A feeder's bowl plate is lowered on to four leaning leaf springs until a ledge over each spring rests on its end. To let all four ledges touch, 1 mm is left between each spring's face and the boss that it is bolted to. Design the piece that fills this gap.

Take the ledge as zero and measure down the spring. The spring is 65 mm wide, and a clamp bar presses on its last 20 mm. Two M8 bolts, 34 mm apart, cross the gap at 10 mm; each is tightened to 35 N·m. They go in after your piece, which enters from below and the side. The boss's face is 32 mm high, and the ledge is flat over 68 mm of width, with 10 mm corner radii beyond.

The joint swings at 130 Hz and must not settle. Yearly need: 1,200.

The gap is filled by a flat plate, 65 × 20 × 1 mm, laser cut from aluminium sheet and deburred. It covers exactly the area that the clamp bar presses on, so the spring is backed all over and its free length starts where the bar ends. At 65 mm it also fits the flat part of the ledge and stays clear of the corner radii.

Each bolt pulls about 35 / (0.2 × 0.008) = 22 kN. The two press on 65 × 20 mm less the holes, some 1,170 mm², which makes 44,000 / 1,170 = 38 MPa. This is far below what 5052-H32 yields at, so the shim keeps its thickness.

The two holes are 9 mm, which leaves 0.5 mm round each M8 to line them up. They can be closed holes and not open slots, because the bolts are put in last. The corners have 2 mm radii.

The part in FreeCAD (millimetres):

```python
"""Shim."""

import FreeCAD as App
import Part
from FreeCAD import Vector

CLEAR = {3: 3.4, 4: 4.5, 8: 9, 12: 13}
LEG_W = 65
LEG_CORNER = 2
LAP, BOLT_SPAN = 20, 34
SHIM_T = 1
BOLT_XS = (-BOLT_SPAN / 2, BOLT_SPAN / 2)
length = LAP
thickness = SHIM_T
rows = (LAP / 2,)
hole = CLEAR[8]

plate = Part.makeBox(LEG_W, length, thickness, Vector(-LEG_W / 2, 0, 0))
corners = [e for e in plate.Edges if abs(e.Length - thickness) < 1e-6]
plate = plate.makeFillet(LEG_CORNER, corners)

holes = [Part.makeCylinder(hole / 2, thickness + 2, Vector(x, y, -1)) for x in BOLT_XS for y in rows]
plate = plate.cut(holes)

result = plate
Part.show(result)
```
